The well surrounds a cuvette under a hinged lid. It keeps out light, catches spills and carries the lid. 1,000 a year; wiped with ethanol.

Datum: cuvette's centre, y rearwards, z from the top of the metal holder below.

- Holder: M3 threads at x ±16, y 10. A 3 mm foam gasket needs a 2 mm gap. Spills must reach the holder between x ±9, y -9 and 28. A screw head stands up at y 16. The cuvette's top is at z 15; fingers must grip it.
- Lid: 70 wide, underside at z 27.5, on 2 mm pins at y 29, z 25.5, in lugs at x ±31.8 to ±34.8. It opens 95 degrees; its tail reaches 16 behind the pins.
- Under the lid hangs a skirt down to z 24.5, inside x ±30.3, y -21 to 22.6.
- Case: top sheet's underside at z 28.5, with an opening of x ±35.6 back to y 45.6; front wall at y -27.

Gutter, chimney, hinge seats and feet in one watertight piece call for injection moulding. I choose black PC-ABS V0, with 2.5 mm outer walls and floor and 1 degree of draft.

The tub is 76 x 75 mm at its rim, which reaches under the edge of the case's opening. A chimney inside rises to z 26.8, 2.3 mm higher than the skirt's lower edge and about 1 mm from it all round. Light has to turn twice to get in. The chimney is 56 x 39 mm inside at the top, room for two fingers.

Spills outside it collect in the gutter and leave through a slot at y 23 to 27. A second opening, y -9 to 19.3, passes the cuvette and clears the screw head.

Two feet, 7 mm across and 2 mm high, sit round the screw holes and set the gasket's squeeze. Thickened seats at the sides hold the lid's pins, and a low rib behind the slot stops the lid's tail.

The part in CadQuery (millimetres):

```python
"""Cuvette well. Here the cuvette's centre lies at y = 55 and the top of the holder at z = 173."""

import cadquery as cq


def span(size, middle=0):
    return middle - size / 2, middle + size / 2


HEIGHT = 203
THIN = 1.5
FIT = 0.3
WALL, RIB, ROOT_R, DRAFT = 2.5, 1.5, 0.6, 1
DECK = 127
M3 = 3.4
PIN_D = 2
SEAL_GAP = 2
PIVOT_Y = 84
PIVOT_Z = 198.5
WELL_X, WELL_Y, WELL_STOP, WELL_BOSS, WELL_TOP = 38, (28.5, 103.5), 84.6, 4, HEIGHT - THIN - FIT
CHIMNEY_X = 29.7
CHIMNEY_Y = (34.6, 77)
CHIMNEY_TOP = 199.8
GUTTER_Y = (78, 82)
CUVETTE_Y = 55
HOLDER_H = 46
WELL_Z = DECK + HOLDER_H + SEAL_GAP
WELL_MOUTH = 9
LEAF_SCREW = 16
WELL_SCREWS = [(-16, 10), (16, 10)]


def pad(z, u, v, radius, depth, taper=0):
    """A rounded rectangle between limits at height z, extruded; it narrows by taper, upward or downward."""
    shape = cq.Sketch().rect(abs(u[1] - u[0]), abs(v[1] - v[0]))
    if radius:
        shape = shape.vertices().fillet(radius)
    return (
        cq.Workplane("XY", origin=(sum(u) / 2, sum(v) / 2, z))
        .transformed(rotate=(180 if depth < 0 else 0, 0, 0))
        .placeSketch(shape)
        .extrude(abs(depth), taper=taper)
    )


drilled = True

rim, floor, deep = WELL_TOP, WELL_Z + WALL, CHIMNEY_TOP - WELL_Z - WALL

well = pad(rim, span(2 * WELL_X), WELL_Y, 2 * WALL, WELL_Z - WELL_TOP, DRAFT).faces("<Z").edges().fillet(3.5)
well = well.cut(
    pad(rim, span(2 * (WELL_X - WALL)), (WELL_Y[0] + WALL, WELL_Y[1] - WALL), WALL, floor - rim, DRAFT)
    .faces("<Z").edges().fillet(2 * ROOT_R)
)
well = well.cut(
    cq.Workplane("XY", origin=(0, 0, HEIGHT - WALL))
    .box(2 * (WELL_X - WALL) + 0.4, WELL_Y[0] + 2 * WALL, WALL, centered=(True, False, False))
)  # the lid rests here
well = well.union(pad(floor, span(2 * CHIMNEY_X - 10), (WELL_STOP - 1.8, WELL_STOP + 0.1), 0, 7.5, DRAFT))  # and stops here
well = well.union(pad(floor, span(2 * CHIMNEY_X), CHIMNEY_Y, 3, deep, DRAFT))  # light and spills that pass the lid stay in the gutter round this chimney
well = well.cut(
    pad(floor + deep, span(2 * (CHIMNEY_X - RIB)), (CHIMNEY_Y[0] + RIB, CHIMNEY_Y[1] - RIB), RIB, -deep, DRAFT)
)
for s in (-1, 1):  # seats of the pins
    well = well.union(pad(rim, (s * (WELL_X - 1), s * (WELL_X + WELL_BOSS)), span(6, PIVOT_Y), 0, -5.5, DRAFT))
for y in ((CUVETTE_Y - WELL_MOUTH, CUVETTE_Y + LEAF_SCREW + 3.3), GUTTER_Y):
    well = well.cut(pad(floor, span(2 * WELL_MOUTH), y, 1, -WALL))
well = well.union(
    cq.Workplane("XY", origin=(0, CUVETTE_Y, WELL_Z)).pushPoints(WELL_SCREWS).circle(7 / 2).extrude(-SEAL_GAP)
)  # they limit the gasket's squeeze
well = well.cut(
    cq.Workplane("XY", origin=(0, CUVETTE_Y, floor)).pushPoints(WELL_SCREWS).circle(M3 / 2).extrude(-WALL - SEAL_GAP)
)
if drilled:
    well = well.cut(
        cq.Workplane("YZ", origin=(-WELL_X - WELL_BOSS, PIVOT_Y, PIVOT_Z))
        .circle(PIN_D / 2)
        .extrude(2 * (WELL_X + WELL_BOSS))
    )

result = well
```
